- It closes the top of a hanging robot and holds both its sockets. 300 a year.
- Datum: the top face of the ring it stands on, at the robot's axis. The ring has eight M3 threads on a 139 mm circle, the first 22.5° from the power socket's direction. A seal 1 mm thick when squeezed lies between.
- A servo's end, 54 mm across, rises 7 mm above the ring, with sockets, plugs and cables on top.
- The power socket lies level: an M32 × 1 body with a flat 15 mm from its axis, a 40 mm flange inside, and a 37.5 mm ring nut outside.
- Square to it, a 92 mm square connector plate is held by four M3 screws at x = ±42, y = -20 and 30 from its centre. The socket block behind it is 74.5 × 68 mm, centred 6 mm higher.
- An earth screw, M4, must be reachable inside.
- Height 129 mm at most. Three frame feet, each 50 mm wide, stand outside a 155 mm circle: one opposite the connector plate, the others 60° to either side of the plate's direction. Dust and splashes.

A round drum fits the ring, but the connector plate needs a flat square face. A drum, 126 mm across and 114.5 high, therefore grows a 92 mm box whose front stands 75 mm from the axis. The box's corners reach 88 mm from the axis, but it stands between two frame feet and clears each by at least 5 mm. Investment casting in A356 forms both with 3.5 mm drum walls; sealing faces and holes are milled afterwards.

A 76 × 84 mm window lets the socket block in and serves as the way to the power socket and the earth screw. It leaves 8 mm of metal at each side for the M3 threads. The earth lug inside faces this window.

The power socket's nut is sunk in a 38 mm port. Behind it a flat pad leaves a 5 mm wall, and the hole's own flat stops the socket from turning.

The 150 mm foot is 3 mm thick. The box overhangs two of its eight screws, so 7 mm holes through the box's top and floor let a driver reach them; they are plugged afterwards.

The part in CadQuery (millimetres):

```python
"""Top housing. z = 0 is the foot's underside, 1 mm above the ring's top face; the power socket faces +x, the connector plate -y."""

import math
import cadquery as cq

PITCH = {3: 0.5}
CLEAR = {3: 3.4}
HOUSING_D, HOUSING_H, HOUSING_WALL, FOOT_D, FOOT_T, FOOT_CIRCLE = 126, 114.5, 3.5, 150, 3, 139
BOX = 92
BOX_FRONT = 75
BOX_WINDOW = 76
BOX_Z = HOUSING_H - BOX / 2
PORT_D, PORT_Z, PORT_PAD = 38, 80.5, 49
PORT_WALL = 5
PORT_M = 32
PORT_FLAT = 15
BOX_WALL, ACCESS_D = 4, 7  # plugged holes that let a driver through the box to two foot screws
EARTH_LUG, EARTH_LUG_W, EARTH_LUG_T = (-24, -34, HOUSING_H - 13.5), 14, 7  # faces the window

PLATE_SCREWS = [(x, y) for x in (-42, 42) for y in (-20, 30)]


def tapped_hole(m, depth):
    """A blind tapped hole along +y, with the pilot drill's point beyond the thread."""
    r = math.ceil(round(10 * (m - PITCH[m]), 3)) / 20
    deep = depth + 3 * PITCH[m]
    return (
        cq.Workplane("XY")
        .polyline([(0, 0), (m / 2, 0), (m / 2, depth), (r, depth), (r, deep), (0, deep + 0.36 * r)])
        .close()
        .revolve(360, (0, 0, 0), (0, 1, 0))
    )


def housing_skin():
    r = HOUSING_D / 2
    foot = (
        cq.Workplane("XZ")
        .moveTo(0, 0)
        .lineTo(FOOT_D / 2, 0)
        .lineTo(FOOT_D / 2, FOOT_T)
        .lineTo(r + 1, FOOT_T)
        .threePointArc((r + 1 - math.sqrt(0.5), FOOT_T + 1 - math.sqrt(0.5)), (r, FOOT_T + 1))
        .lineTo(0, FOOT_T + 1)
        .close()
        .revolve(360, (0, 0, 0), (0, 1, 0))
    )
    box = cq.Workplane("XY", origin=(-BOX / 2, -BOX_FRONT, HOUSING_H - BOX)).box(BOX, BOX_FRONT, BOX, centered=False)
    return (
        cq.Workplane("XY")
        .circle(r)
        .extrude(HOUSING_H)
        .rotate((0, 0, 0), (0, 0, 1), -90)
        .union(box)
        .faces(">Z")
        .edges("not <Y")
        .fillet(1.5)
        .union(foot)
    )


def housing_room():
    port_pad = (
        cq.Workplane("YZ", origin=(PORT_PAD, 0, HOUSING_H))
        .slot2D(2 * (HOUSING_H - PORT_Z) + PORT_D + 10, PORT_D + 10, 90)
        .extrude(15)
    )
    x, y, z = EARTH_LUG
    earth_lug = cq.Workplane("XY", origin=(x - EARTH_LUG_W / 2, y, z - EARTH_LUG_W / 2)).box(
        EARTH_LUG_W, EARTH_LUG_T, HOUSING_H, centered=False
    )
    return (
        cq.Workplane("XY")
        .circle(HOUSING_D / 2 - HOUSING_WALL)
        .extrude(HOUSING_H - HOUSING_WALL)
        .faces(">Z")
        .edges()
        .fillet(2)
        .cut(port_pad)
        .cut(earth_lug)
    )


def housing_window():
    return (
        cq.Workplane("XZ", origin=(0, -BOX_FRONT, BOX_Z))
        .rect(BOX_WINDOW, BOX - 2 * BOX_WALL)
        .extrude(-35)
        .edges("|Y")
        .fillet(3)
    )


def port_hole():
    """Its flat keeps the power socket from turning."""
    flat = (
        cq.Workplane("YZ", origin=(PORT_PAD, 0, PORT_Z))
        .center(0, PORT_FLAT + 0.1 + PORT_M / 2)
        .rect(PORT_M, PORT_M)
        .extrude(PORT_WALL)
    )
    return (
        cq.Workplane("YZ", origin=(PORT_PAD, 0, PORT_Z))
        .circle(PORT_M / 2 + 0.1)
        .extrude(PORT_WALL)
        .cut(flat)
    )


housing = housing_skin().cut(housing_room()).cut(housing_window())

housing = housing.cut(
    cq.Workplane("YZ", origin=(PORT_PAD + PORT_WALL, 0, PORT_Z))
    .circle(PORT_D / 2)
    .extrude(HOUSING_D - PORT_PAD - PORT_WALL)
).cut(port_hole())

foot_holes = cq.Workplane("XY").polarArray(FOOT_CIRCLE / 2, 22.5, 360, 8).circle(CLEAR[3] / 2).extrude(FOOT_T)
housing = housing.cut(foot_holes)

for x, y in PLATE_SCREWS:
    housing = housing.cut(tapped_hole(3, 9.5).translate((x, -BOX_FRONT, BOX_Z + y)))

earth_hole = cq.Workplane("XZ", origin=EARTH_LUG).circle(4 / 2).extrude(-EARTH_LUG_T)
housing = housing.cut(earth_hole)

for z in (HOUSING_H - BOX + BOX_WALL, HOUSING_H):
    access_holes = (
        cq.Workplane("XY", origin=(0, 0, z))
        .polarArray(FOOT_CIRCLE / 2, 247.5, 45, 2)
        .circle(ACCESS_D / 2)
        .extrude(-(BOX_WALL + 0.5))
    )
    housing = housing.cut(access_holes)

result = housing
```
